If a robot's forearm overruns, this part turns with it and meets a rubber buffer, with up to 20 kN. It sits on the flange of the elbow's reducer: 192 mm across, 18 mm thick, with M8 screws every 30° on a 174 mm circle into a housing behind. Above the flange the reducer's body is 156 mm across. The buffers are 30 mm across and 40 mm long. Their centres run at 96 mm radius, 25.5 mm above the flange, and at contact the middle of each buffer's length stands 51° either side of the part's middle. A fixed hub closes the room at 115 mm radius and 41 mm height. Flange and housing may be drilled and reamed. 150 a year.

The lug is a sector of a ring, milled from an S355 block in two set-ups. It reaches from 78.2 mm radius, 0.2 mm clear of the reducer's body, to 112 mm, and covers the buffer from 81 to 111 mm. At 38 mm height it stays 3 mm below the hub. Each end face is parallel to its buffer's radius and 20 mm short of it, half a buffer's length, so it meets the buffer flat.

Three of the reducer's own screws hold it, with heads sunk 18 mm. They should not take the blow, so two hardened 10 mm pins do. The first, 50 mm long, goes on into the housing and leads 20 × 96 / 87 = 22 kN there, or 281 MPa in shear. Each pin's hole is reamed 17 mm deep, half way between two screws, and is blind, so that the pin cannot wander out. 
Between lug and flange, the first pin alone is not enough. It lies 15° off the lug's middle, so the farther buffer pushes 96 - 87 × cos 66° = 61 mm to one side of it. The lug would swing about the pin until its other end jammed on the reducer's body, with a lever of only 31 mm. The body would then take 20 × 61 / 31 = 39 kN and the pin 20 + 39 = 59 kN, less what little the screws' grip takes. That would be 751 MPa in shear, and 59,000 / (10 × 16) = 369 MPa on the pin's hole, where S355 yields at 355.

So the second pin, 10 × 32, stands 15° to the other side of the lug's middle. It ends in the flange, and the housing behind shuts it in. The elbow's designer is asked for its hole: 10 mm, reamed right through the flange, on the screws' circle and 30° from the first pin's. The lug's inner radius clears the body by 0.2 mm, so that the pins alone place it and do not bind against the body. Its two holes are reamed to D8, at least 0.025 mm wider than the m6 pins, so that it slips over both even if their spacing is 0.025 mm out. The worse loaded pin sees 27.6 kN if both share the push along the line between them, and 29.7 kN if play leaves that push to it alone. That is at most 378 MPa in shear, and 29,700 / (10 × 14) = 212 MPa on the pin's hole, three fifths of what S355 yields at, as the second pin can sink to the housing and leave only 14 mm in the lug. That pin presses toward the reducer's body, where the wall beside its hole is only 87 - 5 - 78.2 = 3.8 mm thick. If the wall bulges, the body stops it after 0.2 mm.

The part in CadQuery (millimetres):

```python
"""Elbow lug."""

import math
import cadquery as cq

CLEAR = {3: 3.4, 4: 4.5, 5: 5.5, 6: 6.6, 8: 9, 10: 11}  # ISO 273 medium
ELBOW_BUFFER_H = 40  # polyurethane on a steel plate; changed after a hit at speed


def polar(r, angle, centre=(0, 0)):
    return (centre[0] + r * math.cos(math.radians(angle)), centre[1] + r * math.sin(math.radians(angle)))


CYCLOID_BODY = 156
CYCLOID_FLANGE_TOP = 32
CYCLOID_FLANGE_LOW = 50
CYCLOID_CASE_PCD = 174
CYCLOID_SCREW = 8
CYCLOID_SCREWS = 12

ELBOW_LUG_HALF = 51  # this half angle counts to the middle of a buffer's length
ELBOW_LUG_R = 112
ELBOW_LUG_PLAY = 0.2  # between lug and reducer's body, as the two dowels alone place the lug
ELBOW_LUG_H = 38
ELBOW_LUG_SINK = (14, 18)
ELBOW_LUG_SCREWS = [polar(CYCLOID_CASE_PCD / 2, k * 360 / CYCLOID_SCREWS) for k in (-1, 0, 1)]
LUG_DOWEL_D, LUG_DOWEL_L, LUG_DOWEL_AT = 10, 50, 180 / CYCLOID_SCREWS  # half way between two screws
LUG_DOWEL_DEPTH = (LUG_DOWEL_L - CYCLOID_FLANGE_LOW + CYCLOID_FLANGE_TOP) / 2
LUG_DOWELS = [polar(CYCLOID_CASE_PCD / 2, side * LUG_DOWEL_AT) for side in (-1, 1)]


def stop_outline(inner, outer, half):
    """A sector with its ends square to the buffers of axis 3."""
    inner_end, outer_end = (half - math.degrees(math.asin(ELBOW_BUFFER_H / 2 / r)) for r in (inner, outer))
    return (
        cq.Workplane("XY")
        .moveTo(*polar(outer, -outer_end))
        .threePointArc((outer, 0), polar(outer, outer_end))
        .lineTo(*polar(inner, inner_end))
        .threePointArc((inner, 0), polar(inner, -inner_end))
        .close()
    )


outline = stop_outline(CYCLOID_BODY / 2 + ELBOW_LUG_PLAY, ELBOW_LUG_R, ELBOW_LUG_HALF)
piece = outline.extrude(ELBOW_LUG_H)

piece = (
    piece.faces(">Z")
    .workplane(origin=(0, 0, ELBOW_LUG_H))
    .pushPoints(ELBOW_LUG_SCREWS)
    .cboreHole(CLEAR[CYCLOID_SCREW], *ELBOW_LUG_SINK)
)

# D8, and blind, so that the dowels are shut in; the second is 32 long and ends in the flange
dowels = cq.Workplane("XY").pushPoints(LUG_DOWELS).circle(LUG_DOWEL_D / 2).extrude(LUG_DOWEL_DEPTH + 1)

result = piece.cut(dowels)
```
